A child's mini skateboard needs its standing board, 100,000 a year at a low price. The datum lies on the centre line of the riding face, midway between the two trucks. They are centred 111 mm ahead of it and behind it. Each has a foot of 58 × 81 mm, borne round its four M5 countersunk screws at 41.3 × 63.5 mm; the screws are 25 mm long, with 12.7 mm taken up by truck plate and nut.

The axles lie 97 mm ahead and 125 mm behind, 42.6 mm below the truck faces. Their 50 mm wheels run 31.5 to 56.5 mm from the centre line, and the one on the side leaned to comes 14 mm nearer at full lean. The board carries 600 N midway between the axles, and 400 N on a tail that the child treads on, 75 mm behind the rear axle. It must grip shoes in dust and damp, within 480 × 150 mm.

The middle load bends the board by 600 × 222 / 4 = 33.3 N·m. Polypropylene, injection moulded in one piece, gives the depth for this with thin walls and no later work.

Two ribs arch to 21 mm near midspan, and a closed border resists twist. Cells from the riding face core ribs, border and pads to walls of about 3 mm; the 2.4 mm webs between them give the grip. The cells taper 0.6° a side to release.

The pads are 12 mm thick, which leaves 25.2 − 12 − 12.7 = 0.5 mm of screw beyond the nut, with the heads sunk 0.2 mm. The plate beside them is only 4.5 mm thick, so a wheel at full lean clears it by about 42.6 − 25 + 7.5 − 14 = 11 mm, less at the pad's flank.

The tail is 7.5 mm thick and rises at 12° for the foot. Both load cases need a proof test.

CAD program (build123d, mm):

```python
"""Deck. Pads, border and ribs are a shell, cored from the riding face by the cells of its waffle grip.

Drawn upside down from the datum: z = 0 is the riding face, +Z points down to the trucks and +Y to the nose.
"""

from itertools import accumulate
from math import cos, degrees, dist, isclose, radians, sin, tan
from build123d import *

DRAFT, PIN_DRAFT = 1, 0.6
NOSE_Y, TAIL_Y, DECK_W = 211, -222, 127
NOSE_R, NOSE_ANGLE, FORE_R = 36, 24, 270
AFT_CORNERS = [(DECK_W / 2, -19, 1150), (39, -218.5, 16), (0, TAIL_Y - 1, 150)]  # x, y, radius
DECK_T, TAIL_T, RIDING_R, UNDER_R = 4.5, 7.5, 3, 1.2
KICK, KICK_Y, KICK_R = 12, -168, 60
PAD_H = 12
PAD = [(0.5, 84, -198, 188), (DECK_T - 0.2, 90, -188.5, 193), (6.5, 78, -182.5, 184), (PAD_H, 64, -175, 175)]  # height, width, ends
PAD_BLENDS = [(PAD[2][0], 15), (PAD_H, 4)]  # height, radius
HOLLOW_Y, HOLLOW_RUN, HOLLOW_W, HOLLOW_SLOPE, BLEND_R = 118, 48, 31, 35, 1.5
BORDER = [(0, 64), (24, 62), (39, 55.5), (46, 45), (47.5, 30), (46.5, 0), (44, -30), (41, -46), (33, -54.5), (18, -58), (0, -58.5)]
BORDER_OUT = [(DECK_T - 0.3, 9.5, 5), (8.5, 5.7, 3.5), (PAD_H - 0.9, 2.8, 2), (PAD_H, 0.7, 0.7)]  # height, growth across and along
BORDER_IN = [(DECK_T - 0.2, -8.5, -4.5), (8.5, -5.7, -3.2), (PAD_H - 0.9, -3, -1.8), (PAD_H + 0.2, -0.7, -0.5)]
SCOOP_Y, SCOOP_R, SCOOP_DEPTH = (59.5, -55.5), 15, 4.5
RIB_X, RIB_RUN, RIB_CREST_R, RIB_SLOPE = 21, 122, 4, 13
RIB_H, RIB_ARCH_R, RIB_END_R = 21, 380, 21  # the arch follows the bending under the rider
POCKET_MIDDLE = [(-8.5, 48, 2), (-9.5, 34, 40), (-5, 20.5, 3), (5, 20.5, 3), (9.5, 34, 40), (8.5, 48, 2)]  # across, back from the kick, radius
POCKET_SIDE = [(33.5, 5.5, 2), (30.5, 45.5, 2), (19.5, 46.5, 2), (19, 31, 50), (14.5, 18.5, 2), (23, 14.5, 40)]
POCKET_FLOOR, POCKET_SLOPE, POCKET_BLEND = 5, 20, 1
DECK_WALL, TAIL_CORE, WAFFLE_RIM, WAFFLE_RIB, DECK_BOSS_D = 3, 2.5, 4.5, 2.4, 14
WAFFLE_X, WAFFLE_PAIRS = RIB_X / 2, 5  # ribs along the deck, spaced so that a column of cells lies in each arched rib
WAFFLE_ROWS = 6  # from screw to screw
PAD_CORE = [(-2, 90, -188, 191), (PAD_H - DECK_WALL, 61, -173.5, 174)]
BORDER_CORE_OUT = [(1, 8.5, 3.5), (PAD_H - DECK_WALL - 0.5, 1, 0.4)]
BORDER_CORE_IN = [(BORDER_IN[0][0] - DECK_WALL, -7, -2.5), (PAD_H - DECK_WALL + 0.2, -0.5, 0)]
TRUCK_Y = 111
HOLES_X, HOLES_Y, SCREW_HOLE = 41.3, 63.5, 5.5  # old-school skateboard truck pattern, M5
SCREW_HEAD_D = 11.2
SCREW_SUNK = 0.2
HOLES = [(x * HOLES_X / 2, y * HOLES_Y / 2) for y in (-1, 1) for x in (-1, 1)]
SCREWS = [(x, y + end) for end in (-TRUCK_Y, TRUCK_Y) for x, y in HOLES]
SCOOPS = [(0, y, PAD_H + SCOOP_R - SCOOP_DEPTH) for y in SCOOP_Y]
ON_BASE = (Align.CENTER, Align.CENTER, Align.MIN)


def slope(angle):
    return tan(radians(angle))


def whole(half):
    """A closed outline from its right half."""
    return half + [(-x, *rest) for x, *rest in half[-2:0:-1]]


def rounded(*corners):
    """A polygon from its corners (x, y, and a fillet if any)."""
    with BuildSketch(mode=Mode.PRIVATE) as polygon:
        Polygon(*[tuple(c[:2]) for c in corners], align=None)
        for x, y, *radius in corners:
            if radius:
                fillet(polygon.vertices().sort_by_distance((x, y, 0))[0], *radius)
    return polygon.sketch


def border_face(z, across, along):
    """The face inside the line of the raised border, grown across and along the deck."""
    line = whole(BORDER)
    steps = [0, *accumulate(dist(a, b) for a, b in zip(line, line[1:] + line[:1]))]
    points = [Vector(x * (1 + across / max(BORDER)[0]), y * (1 + along / BORDER[0][1]), z) for x, y in line]
    return Face(Wire([Edge.make_spline(points, periodic=True, parameters=steps)]))


def kick_line(z, y):
    """A line along the deck at height z, which turns into the tail at y."""
    end = TAIL_Y - 40
    return [(NOSE_Y + 40, z), (y, z), (end, z - (y - end) * slope(KICK))]


def deck_side(under, tail_under, top):
    """The deck from the side: the underside's heights amidships and on the tail, and the height of the face opposite."""
    under_y = KICK_Y - (tail_under / cos(radians(KICK)) - under) / slope(KICK)
    with BuildSketch(Plane.YZ) as side:
        Polygon(*kick_line(under, under_y), *kick_line(top, KICK_Y)[::-1], align=None)
        fillet(side.vertices().filter_by_position(Axis.X, TAIL_Y, NOSE_Y), KICK_R)
    return side.sketch


def spine(rows, blends=()):
    """The round-ended body that carries both truck pads."""
    with BuildPart() as body:
        for z, width, back, front in rows:
            with BuildSketch(Plane.XY.offset(z)), Locations((0, (back + front) / 2)):
                SlotOverall(front - back, width, rotation=90)
        loft(ruled=True)
        for z, radius in blends:
            fillet(body.edges().filter_by_position(Axis.Z, z - 0.01, z + 0.01), radius)
    return body.part


def deck_rib(wall=0):
    """A round-topped rib, arched along the deck, whose ends run out into the pads; with a wall, the room inside it."""
    crest_r, foot = RIB_CREST_R - wall, RIB_H - RIB_END_R + 0.5
    peak = RIB_H - RIB_CREST_R + crest_r / sin(radians(RIB_SLOPE))
    half_w, sweep = (peak - foot) * slope(RIB_SLOPE), degrees(RIB_RUN / 2 / RIB_ARCH_R)
    arch = Axis((0, 0, RIB_H - RIB_ARCH_R), (1, 0, 0))
    with BuildPart() as rib:
        with BuildSketch(Plane.XZ):
            add(rounded((-half_w, foot), (half_w, foot), (0, peak, crest_r)))
        revolve(axis=arch, revolution_arc=sweep)
        revolve(rib.faces().sort_by(Axis.Y)[0], Axis(Vector(0, 0, RIB_ARCH_R - RIB_END_R).rotate(Axis.X, sweep) + arch.position, arch.direction), 60)
        split(bisect_by=Plane.XY.offset(DECK_T - wall - 1))
        mirror(about=Plane.XZ)
    return rib.part


def lattice_rib(x, y, across, along):
    """One rib of the waffle, with these sizes at the riding face."""
    with BuildPart() as rib:
        with Locations((x, y)):
            Box(across, along, 2 * RIB_H)
        draft(rib.faces().filter_by(Axis.Z, reverse=True), Plane.XY, -PIN_DRAFT)
    return rib.part


def waffle_cells(outline):
    """The room inside the deck's underside, divided by a lattice of ribs that stand level with the riding face."""
    field, rib, pitch = offset(outline, -WAFFLE_RIM), deck_rib(DECK_WALL), HOLES_Y / WAFFLE_ROWS
    rows = [n * pitch for n in range(int(TAIL_Y / pitch), int(NOSE_Y / pitch) + 1)]
    floor, grown = DECK_T - DECK_WALL, DECK_WALL * slope(45 - HOLLOW_SLOPE / 2)
    with BuildPart() as cells:
        # Plate, pads, border and arched ribs, each one wall smaller
        extrude(deck_side(floor, TAIL_CORE, -TAIL_T), DECK_W, both=True)
        add(spine(PAD_CORE))
        with BuildSketch(Plane.XY.offset(PAD_H - DECK_WALL)), Locations((0, -HOLLOW_Y), (0, HOLLOW_Y)):
            SlotCenterToCenter(HOLLOW_RUN, HOLLOW_W + 2 * grown, rotation=90)
        extrude(amount=DECK_T - PAD_H, taper=HOLLOW_SLOPE, mode=Mode.SUBTRACT)
        loft([border_face(*row) for row in BORDER_CORE_OUT])
        loft([border_face(*row) for row in BORDER_CORE_IN], mode=Mode.SUBTRACT)
        with Locations(*SCOOPS):
            Sphere(SCOOP_R + DECK_WALL, rotation=(0, 90, 0), mode=Mode.SUBTRACT)
        with Locations((-RIB_X, 0), (RIB_X, 0)):
            add(rib)
        extrude(Pos(0, 0, -RIB_H) * field, 2 * RIB_H, mode=Mode.INTERSECT)
        # A boss round each screw, ribs across, and ribs along as far as they keep clear of the rim
        with Locations(*[(x, y, -1) for x, y in SCREWS]):
            Cone(DECK_BOSS_D / 2, DECK_BOSS_D / 2 + PAD_H * slope(DRAFT), PAD_H, align=ON_BASE, mode=Mode.SUBTRACT)
        bars = [(0, y, DECK_W, WAFFLE_RIB) for y in rows]
        for x in [(n + 0.5) * WAFFLE_X for n in range(-WAFFLE_PAIRS, WAFFLE_PAIRS)]:
            run = [y for y in rows if field.face().is_inside((abs(x) + WAFFLE_X / 3, y))]
            bars.append((x, (run[0] + run[-1]) / 2, WAFFLE_RIB, run[-1] - run[0]))
        add([lattice_rib(*bar) for bar in bars], mode=Mode.SUBTRACT)
    return cells.part


tail = Plane(Pos(0, KICK_Y, 0) * Rot(KICK, 0, 0))
tip = NOSE_Y + NOSE_R / sin(radians(NOSE_ANGLE)) - NOSE_R
outline = rounded(*whole([(0, tip, NOSE_R), (DECK_W / 2, tip - DECK_W / 2 / slope(NOSE_ANGLE), FORE_R), *AFT_CORNERS]))
rib, cells = deck_rib(), waffle_cells(outline)
with BuildPart() as deck:
    # Plate with its kicktail and rounded rim
    extrude(deck_side(DECK_T, TAIL_T, 0), DECK_W, both=True)
    extrude(outline, amount=30, both=True, mode=Mode.INTERSECT)
    for up, radius in ((-1, RIDING_R), (1, UNDER_R)):
        rim = ShapeList(e for f in deck.faces() if f.normal_at().Z * up > 0.9 for e in f.edges())
        fillet(rim.filter_by(Axis.X, reverse=True), radius)
    # Spine that carries both truck pads, with a hollow under each truck
    add(spine(PAD, PAD_BLENDS))
    with BuildSketch(Plane.XY.offset(PAD_H)), Locations((0, -HOLLOW_Y), (0, HOLLOW_Y)):
        SlotCenterToCenter(HOLLOW_RUN, HOLLOW_W, rotation=90)
    extrude(amount=DECK_T - PAD_H, taper=HOLLOW_SLOPE, mode=Mode.SUBTRACT)
    fillet([e for e in deck.edges(Select.LAST) if isclose(e.bounding_box().size.Z, 0, abs_tol=0.01) and abs(e.center().X) < RIB_X], BLEND_R)
    # Three pockets in the tail
    with BuildSketch(tail.offset(POCKET_FLOOR)):
        for corners, hand in ((POCKET_MIDDLE, 1), (POCKET_SIDE, 1), (POCKET_SIDE[::-1], -1)):
            add(rounded(*[(hand * x, -y, radius) for x, y, radius in corners]))
    extrude(amount=TAIL_T, dir=tail.z_dir, taper=-POCKET_SLOPE, mode=Mode.SUBTRACT)
    floors = deck.faces().filter_by(tail).filter_by(lambda f: abs(tail.to_local_coords(f.center()).Z - POCKET_FLOOR) < 0.01)
    fillet(floors.edges(), POCKET_BLEND)
    # Raised border, the sunk panel inside it, a scoop at each end, and two ribs
    loft([border_face(*row) for row in BORDER_OUT])
    loft([border_face(*row) for row in BORDER_IN], mode=Mode.SUBTRACT)
    with Locations(*SCOOPS):
        Sphere(SCOOP_R, rotation=(0, 90, 0), mode=Mode.SUBTRACT)
    with Locations((-RIB_X, 0), (RIB_X, 0)):
        add(rib)
    # Countersunk holes for ISO 10642 M5
    sink = SCREW_HEAD_D / 2 + SCREW_SUNK
    with Locations(*SCREWS):
        Cone(sink, SCREW_HOLE / 2, sink - SCREW_HOLE / 2, align=ON_BASE, mode=Mode.SUBTRACT)
    with Locations(*[(x, y, sink - SCREW_HOLE / 2) for x, y in SCREWS]):
        Cone(SCREW_HOLE / 2, SCREW_HOLE / 2 + PAD_H * slope(DRAFT), PAD_H, align=ON_BASE, mode=Mode.SUBTRACT)
    # Waffle grip
    add(cells, mode=Mode.SUBTRACT)

result = deck.part
```
